This is the left wall of a benchtop pipetting robot. It ties the base to the overhead beam and guides the free ends of the sliding decks. Dimensions are y/z in mm, from mid-depth and from the bench.

- Base: 450 deep, z 13 to 31, with M5 threads in its end at ±60 and ±180/22 and 5 mm dowels at ±120/22.
- Beam: 12 thick, z 312 to 474, M5 threads at 157.5/328, 386 and 444, dowels at 157.5/365 and 456.
- Two deck tracks, 21 high with round ends and 8 deep, bonded in with their open side flush to the inner face: 412 long centred at −5/170, and 302 long at 1/47.

The wall may be 25 thick. Users reach over it to the decks, so forward of y = 100 it must end below z = 200. The head can load it with 170 N and a 30 N·m moment in the wall's plane. It is wiped with ethanol. We build 150 a year.

The base runs the full depth, the beam sits high at the back, and the front must stay low. That gives an L-shaped plate: its top is at z = 189 mm in front, and an upright 121 mm deep rises to z = 475 mm.

I mill it from 18 mm 6061 plate. The tracks need grooves 8 mm deep, which leaves 10 mm behind them. The M5 heads sink 6 mm and keep 12 mm of metal under them. Strength is no issue: 30 N·m on the upright gives 30,000 / (18 x 121² / 6) = 0.7 MPa.

The grooves are 0.2 mm larger than the tracks, for adhesive. Between them a pocket 10 mm deep takes out 0.8 kg. The dowel holes are reamed for a press fit here, so the pins stay with the wall.

Outer edges are rounded to 6 mm for hands and for an even powder coat. Grooves and fits are masked.

CAD program (build123d, mm):

```python
"""Left frame."""

from collections import namedtuple
from build123d import *

UP = (0, 0, 1)
RIGHT = (1, 0, 0)
BACK = (0, 1, 0)
BOTH, CUT = (-1, 1), Mode.SUBTRACT
CLEARANCE = {3: 3.4, 4: 4.5, 5: 5.5, 6: 6.6}
CAP_HEAD = {3: 5.5, 4: 7, 5: 8.5, 6: 10}
TIGHT, SLIP = 0.02, 0.02  # interference of pins and bushes, and the play of what they locate
HALF_W, HALF_D, FRAME_T = 307, 225, 18
FOOT_H = 13
UPRIGHT_Y = 104
FRAME_ROUND = 6
FRAME_EDGE = 2
TRACK_H, TRACK_T = 21, 8
UPPER_TRACK, LOWER_TRACK = (-5, 170, 412), (1, 47, 302)  # y, z, length
BEAM_Z = (311, 475)
BEAM_Y = (151.5, 163.5)
Screws = namedtuple("Screws", "kind d length places")


def on(point, way=UP, along=None):
    """A place at the point, with its z axis toward way and its x axis toward along."""
    return Location(Plane(point, x_dir=along or (BACK if way[0] else RIGHT), z_dir=way))


def screws(kind, d, length, way, points):
    """A set of screws or dowels: where their heads seat, and the side that they go in from."""
    return Screws(kind, d, length, [on(p, way) for p in points])


def row(middle, pitch, count):
    return [middle + pitch * (k - (count - 1) / 2) for k in range(count)]


BASE_SCREWS = [screws("Cap screw", 5, 25, (s, 0, 0), [(s * (HALF_W + 12), y, 22) for y in row(0, 120, 4)]) for s in BOTH]
BEAM_SCREWS = [screws("Cap screw", 5, 25, (s, 0, 0), [(s * (HALF_W + 12), sum(BEAM_Y) / 2, z) for z in row(386, 58, 3)]) for s in BOTH]
BASE_DOWELS = [screws("Dowel", 5, 30, (s, 0, 0), [(s * (HALF_W + FRAME_T), y, 22) for y in row(0, 240, 2)]) for s in BOTH]
BEAM_DOWELS = [screws("Dowel", 5, 30, (s, 0, 0), [(s * (HALF_W + FRAME_T), sum(BEAM_Y) / 2, z) for z in (365, 456)]) for s in BOTH]


def block(xs, ys, zs, mode=Mode.ADD, r=0, axis=Axis.Z):
    """A box between limits (one number: that far to both sides), its edges along the axis rounded to r."""
    limits = [sorted(v) if isinstance(v, (tuple, list)) else (-v, v) for v in (xs, ys, zs)]
    box = Solid.make_box(*[b - a for a, b in limits], Plane([a for a, _ in limits], RIGHT, UP))
    add(box.fillet(r, box.edges().filter_by(axis)) if r else box, mode=mode)


def rod(d, zs, places=(Pos(),), mode=Mode.ADD):
    """A cylinder between two heights at each place."""
    with Locations(*places), Locations((0, 0, sum(zs) / 2)):
        Cylinder(d / 2, abs(zs[1] - zs[0]), mode=mode)


def bore(d, zs, places=(Pos(),)):
    rod(d, zs, places, CUT)


def clear_for(*groups, sunk=0):
    """Clearance holes with their countersinks or counterbores, for heads that seat so deep."""
    for g in groups:
        bore(CLEARANCE[g.d], (-g.length, 0), g.places)
        if g.kind == "Sunk screw":
            with Locations(*g.places), Locations((0, 0, sunk)):
                Cone(0, 1.12 * g.d + sunk, 1.12 * g.d + sunk, align=(Align.CENTER, Align.CENTER, Align.MAX), mode=CUT)
        elif sunk:
            bore(CAP_HEAD[g.d] + 0.5, (0, sunk), g.places)


def ream_for(*groups, over=SLIP):
    """Reamed holes, so much over the size of their dowels."""
    for g in groups:
        bore(g.d + over, (-g.length - 1, 5), g.places)


def side_frame(s, low, high):
    with BuildPart() as frame:
        with BuildSketch(Plane.YZ.offset(s * HALF_W)) as outline:
            Polygon((-HALF_D, FOOT_H), (HALF_D, FOOT_H), (HALF_D, high), (UPRIGHT_Y, high), (UPRIGHT_Y, low), (-HALF_D, low), align=None)
            fillet(outline.vertices().filter_by(lambda v: v.Y > FOOT_H + 1), 22)
            fillet(outline.vertices().group_by(Axis.Y)[0], 8)
        extrude(amount=s * FRAME_T)
        fillet(frame.faces().sort_by(Axis((0, 0, 0), (s, 0, 0)))[-1].edges(), FRAME_ROUND)
        fillet(frame.faces().sort_by(Axis((0, 0, 0), (s, 0, 0)))[0].edges(), FRAME_EDGE)
        clear_for(BASE_SCREWS[s > 0], BEAM_SCREWS[s > 0], sunk=6)
        ream_for(BASE_DOWELS[s > 0], BEAM_DOWELS[s > 0], over=-TIGHT)
    return frame.part


with BuildPart() as frame:
    add(side_frame(-1, 189, BEAM_Z[1]))
    block((-HALF_W - 10, -HALF_W), 188, (64, 143), CUT, 12, Axis.X)
    with BuildSketch(Plane.YZ.offset(-HALF_W)):
        for y, z, length in (UPPER_TRACK, LOWER_TRACK):
            with Locations((y, z)):
                SlotOverall(length + 0.2, TRACK_H + 0.2)
    extrude(amount=-TRACK_T, mode=CUT)

result = frame.part
```
